This part closes the rear of a 17 mm brushless motor in a steering servo and carries the rear bearing. Take the motor's rear face as zero, with heights into the motor.

The housing has a 15.8 mm bore, 1 mm deep. The bearing is 4 mm outside and reaches from 0.95 to 2.95 mm; its 5 mm flange is the innermost 0.6 mm. A wave washer, 4.1 x 5.5 mm and 0.15 mm high when fitted, must push on that flange with about 1 N to take the play out of both motor bearings. A ring-shaped sensor board, 6.1 mm bore and 0.8 mm thick, lies at 1.4 mm and needs room for solder beneath it.

The rotor turns at 28,000 rpm with a 0.2 mm air gap. Its 1.5 mm shaft ends at 0.4 mm and must be reachable from behind while a pinion is fitted. Yearly need: 3,000.

With an air gap of 0.2 mm, the bearing's seat must be true to the cap's rim. I turn the cap from 6061 bar and cut both in one chucking. The rim is 15.78 mm, 0.02 mm under the housing's bore, and is bonded there.

The bearing must slide, or the washer can't preload it, so the seat is 4.005 mm. It runs right through, which leaves the shaft's end open to a support from behind.

The middle rises in steps. A 6.9 mm step at 1.4 mm carries the board and holds it 0.4 mm above the 1 mm plate, for the solder. A 6 mm boss then centres the board and ends at 2.2 mm, flush with its top. The wave washer stands on the end of this boss, in the 0.15 mm left under the bearing's flange.

Small chamfers at the rim and the seat's mouth help both fits to start.

The part in build123d (millimetres):

```python
"""Motor cap."""

from functools import cache
from build123d import *

GLUE_PLAY = 0.02
END_PLAY = 0.05
SLIP = 0.005
FINE_LEAD_IN = 0.15
MOTOR_BEARING = (1.5, 4, 2)
CAP_SEAT_D = MOTOR_BEARING[1] + SLIP  # the rear bearing slides, so that the wave washer preloads both
CAP_D, CAP_T, CAP_BOSS_D, CAP_BOSS_H, CAP_STEP_D, HALL_H = 15.8, 1.0, 6, 2.2, 6.9, 1.4


def turned(*points):
    """A half section through (diameter, z) points, to revolve about Z."""
    with BuildSketch(Plane.XZ) as section:
        Polygon(*[(d / 2, z) for d, z in points], align=None)
    return section.sketch.faces()[0]


def lead_in(d, size, way=1):
    """The chamfer at the mouth of a bore that runs up from z = 0, or down if way is -1."""
    return Solid.make_cone(d / 2 + size, d / 4, d / 4 + size, Plane((0, 0, 0), z_dir=(0, 0, way)))


@cache
def make_motor_cap():
    """End bell for the rear bearing and the Hall board; its pilot and the bearing's seat are cut in one chucking"""
    pilot = CAP_D - GLUE_PLAY
    with BuildPart() as cap:
        revolve(turned((CAP_SEAT_D, 0), (pilot, 0), (pilot, CAP_T - END_PLAY), (pilot - 2 * END_PLAY, CAP_T), (CAP_STEP_D, CAP_T), (CAP_STEP_D, HALL_H),
                       (CAP_BOSS_D, HALL_H), (CAP_BOSS_D, CAP_BOSS_H - FINE_LEAD_IN), (CAP_BOSS_D - 2 * FINE_LEAD_IN, CAP_BOSS_H), (CAP_SEAT_D, CAP_BOSS_H)))
        with Locations((0, 0, CAP_BOSS_H)):
            add(lead_in(MOTOR_BEARING[1], FINE_LEAD_IN, -1), mode=Mode.SUBTRACT)
    return cap.part


result = make_motor_cap()
```
